A drone's air-cooled flat twin sits in a cowl. Air enters through 45 cm² of inlets at the sides and must be led through the cylinders' fins. Design the part that does this, just ahead of the engine.
- Datum: crankshaft axis.
- Engine feet and four 12 mm spacers meet on M5 bolts at ± 40, ± 40 mm.
- Finned cylinders, 62 mm in diameter, lie left and right, fins from 32 to 76 mm out.
- Carburettor: 26 mm wide, reaching 30 mm up. The throttle arm, reaching 32 mm down, must pass through at assembly.
- Cowl inside: side bulges 236 × 88 mm, centred 1 mm up; the body reaches 69 mm up and 74 mm down.
- The engine shakes on rubber mounts by up to 3 mm; the cowl does not.
- The generator's lead crosses from 53 mm up, and a 4 mm plug lead passes 88 mm out on each side; the muffler lies low, under the crankcase.
- Hot, oily air. 60 a year.

The plate moves with the engine and the cowl stands still, so its side and lower edges stay 4 mm inside the cowl and never rub at 3 mm of movement.

It is a flat 1.5 mm sheet of 6061, laser cut. Plastic would soften beside the cylinders, and aluminium can be clamped between feet and spacers without creeping. No separate fixings are needed, only four 5.5 mm holes.

Two windows, 42 × 62 mm, stand in front of the cylinders, from 34 to 76 mm out, where the fins end. Together they open about 50 cm², more than the inlets, so they do not throttle the flow. At 60 mm wide, they would open about 21 cm² past the fins. A 32 × 70 mm slot in the middle lets the carburettor and throttle arm through, with 3 mm or more to spare.

The plug leads pass outside the windows, so each has a 7 mm hole for a slit grommet, 88 mm out and level with the crankshaft axis. A 4.5 mm slot from the window lets the lead slip in with its plug cap on. The harness's designer is asked to raise the left lead by 11 mm to meet its hole.

The plate is 228 mm wide and 120 mm high. It stops 50 mm up, so that the generator's lead can cross, and reaches 70 mm down. At 101 mm high and unsealed, it would leave about 48 cm² open above and below, more than the inlets, so much of the air would miss the fins and the cylinders might overheat. Only the 4 mm gap below the side bulges stays open, about 7 cm², and feeds the muffler.

Silicone strips bonded to the front face close the other gaps to the cowl, 19 mm above and 4 mm round the side bulges. They lap the cowl by 6 mm, bent forward so that the air presses them on: 3 mm thick above, slit for the generator's lead, but 1 mm at the sides, so that they give as the engine shakes. They are bonded over a width of 10 mm, notched round the upper spacers so that no rubber is clamped. They are cut from sheet as pieces of their own; the program builds the bare plate. Even then, cylinder and muffler temperature have to be tested.

CAD program (CadQuery, mm):

```python
"""Baffle. Its front face is at x = 0 and x runs aft; z = 0 lies 5 mm below the crankshaft axis."""

import math
import cadquery as cq

CLEAR = {2: 2.4, 3: 3.4, 4: 4.5, 5: 5.5, 6: 6.6}  # clearance holes
DRAFT = 2
FUSELAGE = [(0, 102, 121, -78, 2.2, 2.4), (290, 102, 121, -78, 2.5, 3.2), (400, 102, 119, -78, 2.6, 3.2), (560, 102, 111, -78, 2.8, 3.2),
            (660, 102, 101, -78, 3, 3.2), (820, 101, 93, -78, 3.3, 3.2), (965, 94, 85, -78, 3.5, 3.2), (1060, 82, 75, -70, 3.4, 3.2), (1190, 52, 58, -44, 3, 3.2)]
NOSE_PLAN, NOSE_TOP, NOSE_CHIN = 280, 290, 205  # lengths over which the nose rounds off
SHELL = 2
FIREWALL_X = 965
CHEEK_R = 16
CHEEK_Z = 6
CHEEK_INLET = (240, 92)
THRUST_Z = 5
ENGINE_SQUARE = 80
ISOLATOR_L = 25
PLATE_T = 5
STANDOFF_L = 53.5
BAFFLE_T, BAFFLE_GAP, BAFFLE_Z, BAFFLE_WINDOW, CARBURETTOR_WAY = 1.5, 4, (-65, 55), (55, 42, 62), (32, 70)  # a window: its middle, width and height
PLUG_LEAD_Y, GROMMET_D, LEAD_SLOT = 88, 7, 4.5  # each plug lead slips from its window through a slot into its grommet hole
PLATE_X = FIREWALL_X + ISOLATOR_L
ENGINE_X = PLATE_X + PLATE_T + STANDOFF_L + BAFFLE_T


def sin(angle):
    return math.sin(math.radians(angle))


def cos(angle):
    return math.cos(math.radians(angle))


def corners(x, y):
    return [(i * x, j * y) for i in (-1, 1) for j in (-1, 1)]


def faired(rows, x):
    """The row at station x, on curves that pass through the given rows and never overshoot them."""
    k = min(max(sum(row[0] <= x for row in rows) - 1, 0), len(rows) - 2)
    step = rows[k + 1][0] - rows[k][0]
    t, out = (x - rows[k][0]) / step, []
    for i in range(1, len(rows[0])):
        before, rate, after = ((rows[j + 1][i] - rows[j][i]) / (rows[j + 1][0] - rows[j][0]) for j in (max(k - 1, 0), k, min(k + 1, len(rows) - 2)))
        p, q = (2 * rate * other / (rate + other) if rate * other > 0 else 0 for other in (before, after))
        out.append((1 + 2 * t) * (1 - t) ** 2 * rows[k][i] + t * t * (3 - 2 * t) * rows[k + 1][i] + step * t * (1 - t) * ((1 - t) * p - t * q))
    return out


def rounding(distance, length):
    """What is left of a size at this distance from an end that rounds off over length."""
    return math.sqrt(1 - (1 - min(max(distance, 1e-4) / length, 1)) ** 2)


def arch(half, high, fullness, turn):
    """A point of a half section, turn 0 to 180; its sides lean in by the draft."""
    r = (abs(cos(turn)) ** fullness + abs(sin(turn)) ** fullness) ** (-1 / fullness)
    return (half - sin(DRAFT) * abs(high) * r * sin(turn)) * r * cos(turn), high * r * sin(turn)


def upper_hull(x, turn):
    half, top, _, fullness, _ = faired(FUSELAGE, x)
    return cq.Vector(x, *arch(half * rounding(x, NOSE_PLAN), top * rounding(x, NOSE_TOP), fullness, turn))


def lower_hull(x, turn):
    half, _, bottom, _, fullness = faired(FUSELAGE, x)
    return cq.Vector(x, *arch(half * rounding(x, NOSE_PLAN), bottom * rounding(x, NOSE_CHIN), fullness, turn))


def inward(hull, x, turn):
    """The unit normal that points into a hull."""
    here = hull(x, turn)
    normal = (hull(x + 0.01, turn) - here).cross(hull(x, min(turn + 0.1, 180)) - hull(x, max(turn - 0.1, 0))).normalized()
    return normal if normal.dot((hull(x, 0) + hull(x, 180)) * 0.5 - here) > 0 else normal * -1


def under(hull, x, turn, wall):
    """The point (y, z) at station x that lies one wall inside a hull."""
    station = x
    for _ in range(3):
        normal = inward(hull, station, turn)
        station = x - wall * normal.x
    point = hull(station, turn) + normal * wall
    return point.y, point.z


def hoop(hull, x, wall, count=16):
    """Points of a half section, from seam to seam."""
    points = [under(hull, x, 180 * k / count, wall) for k in range(count + 1)]
    for k in (0, -1):
        points[k] = (points[k][0], 0)
    return points


ENGINE_BOLTS = [(y, THRUST_Z + z) for y, z in corners(ENGINE_SQUARE / 2, ENGINE_SQUARE / 2)]


def rounded_plate(points, width, height, radius):
    """Plates with rounded corners, as thick as the baffle, centred on the points."""
    return cq.Workplane("YZ").pushPoints(points).rect(width, height).extrude(BAFFLE_T).edges("|X").fillet(radius)


wall = SHELL + BAFFLE_GAP  # silicone strips, bonded to the front face, close the gap above and round the cheeks
upper = hoop(upper_hull, ENGINE_X, wall)
lower = [upper[0], *hoop(lower_hull, ENGINE_X, wall)[1:-1], upper[-1]]
stations = list(range(len(upper)))

hull = (
    cq.Workplane("YZ")
    .spline(upper, parameters=stations)
    .spline(lower[::-1], parameters=stations)
    .wire()
    .extrude(BAFFLE_T)
)
cheeks = rounded_plate([(0, CHEEK_Z)], CHEEK_INLET[0] - 2 * wall, CHEEK_INLET[1] - 2 * wall, CHEEK_R - wall)
band = cq.Workplane("YZ").center(0, sum(BAFFLE_Z) / 2).rect(300, BAFFLE_Z[1] - BAFFLE_Z[0]).extrude(BAFFLE_T)

windows = rounded_plate([(-BAFFLE_WINDOW[0], THRUST_Z), (BAFFLE_WINDOW[0], THRUST_Z)], *BAFFLE_WINDOW[1:], 10)
grommets = (
    cq.Workplane("YZ")
    .pushPoints([(side * PLUG_LEAD_Y, THRUST_Z) for side in (-1, 1)])
    .circle(GROMMET_D / 2)
    .extrude(BAFFLE_T)
)
lead_slots = (
    cq.Workplane("YZ")
    .pushPoints([(side * (BAFFLE_WINDOW[0] + PLUG_LEAD_Y) / 2, THRUST_Z) for side in (-1, 1)])
    .rect(PLUG_LEAD_Y - BAFFLE_WINDOW[0], LEAD_SLOT)
    .extrude(BAFFLE_T)
)
carburettor_way = rounded_plate([(0, THRUST_Z)], *CARBURETTOR_WAY, 8)
bolt_holes = cq.Workplane("YZ").pushPoints(ENGINE_BOLTS).circle(CLEAR[5] / 2).extrude(BAFFLE_T)

baffle = (
    hull.union(cheeks)
    .intersect(band)
    .cut(windows)
    .cut(grommets)
    .cut(lead_slots)
    .cut(carburettor_way)
    .cut(bolt_holes)
)

result = baffle
```
